A crossed roller bearing is filled through a radial hole in its inner ring. Design the piece that closes that hole and restores the track.

All radii are from the bearing's axis, and heights from the middle plane of the track. The hole is 9.000 mm across, centred on that plane, and runs from the ring's bore at radius 32.3 to its outside at radius 42.5. Rollers of 6.3 mm, leaning 45° in and out by turns, run on a circle of radius 42.65. A hardened pin, 3.18 mm across, is pressed into the ring above and below the hole, parallel to the axis at radius 35.2, and must hold your piece.

Two rollers may press on it at once, with up to 600 N each, square to the flanks. No edge may stand up in their way. It works in grease. Yearly need: 5,000.

The rollers cross this piece as they cross the ring, so it is 100Cr6, turned from bar, milled and drilled, then hardened. Body, pin hole and V are ground afterwards.

The body is 8.995 mm across, 0.005 mm under the hole, so it slides in by hand with hardly any tilt. Both ends stop 0.1 mm short of the ring's surfaces. The outer end carries a 90° V that continues the track, with a narrow relief at its root.

The pin hole is 3.20 mm, 0.02 mm over the pin. The rollers push the plug inward until it rests on the pin, which brings its flanks about 0.007 mm under the ring's, never proud if the holes are true. The pin bears this easily: two rollers push inward with 2 × 600 × cos 45° = 850 N, or 53 MPa over its two shear sections.

The model, in OpenSCAD:

```openscad
// Loading plug. Closes the loading hole and carries its piece of the raceway; the origin is the middle of the bearing's track.

$fn = 96;

RING_D = 85;  // outside of the bearing's inner ring
EDGE = 0.3;
OUTER_BORE = 85.6;
INNER_BORE = 64.6;
RACE_D = (RING_D + OUTER_BORE) / 2;
ROLLER_D = 6.3;
VEE = ROLLER_D / sqrt(2);  // half the diagonal of the square track; no play: the rollers' size grade is picked for a light preload
// wheel relief at the root of each V, from the track's middle
RELIEF_WIDTH = 0.5;
RELIEF_REACH = 4.5;
PLUG_D = 9;
PLUG_PLAY = 0.005;
PLUG_SHORT = 0.1;
PLUG_START = INNER_BORE / 2 + PLUG_SHORT;
PLUG_END = RING_D / 2 - PLUG_SHORT;
PIN_D = 3.18;
PIN_PLAY = 0.02;  // in the plug, which the rollers push back onto the pin, just under the ring's flanks
PIN_R = 35.2;

// The rollers' square track, standing on its corner: each ring takes one V of it.
module track_section() {
    translate([RACE_D / 2, 0]) {
        circle(r = VEE, $fn = 4);
        square([2 * RELIEF_REACH, RELIEF_WIDTH], center = true);
    }
}

// Round plug along +x, chamfered at its inner end.
module plug_blank() {
    r = (PLUG_D - PLUG_PLAY) / 2;
    rotate([0, 90, 0])
        rotate_extrude()
            polygon([
                [0, PLUG_START],
                [r - EDGE, PLUG_START],
                [r, PLUG_START + EDGE],
                [r, PLUG_END],
                [0, PLUG_END]
            ]);
}

difference() {
    plug_blank();
    rotate_extrude($fn = 360)
        track_section();
    translate([PIN_R, 0, 0])
        cylinder(h = 2 * PLUG_D, d = PIN_D + PIN_PLAY, center = true);
}
```
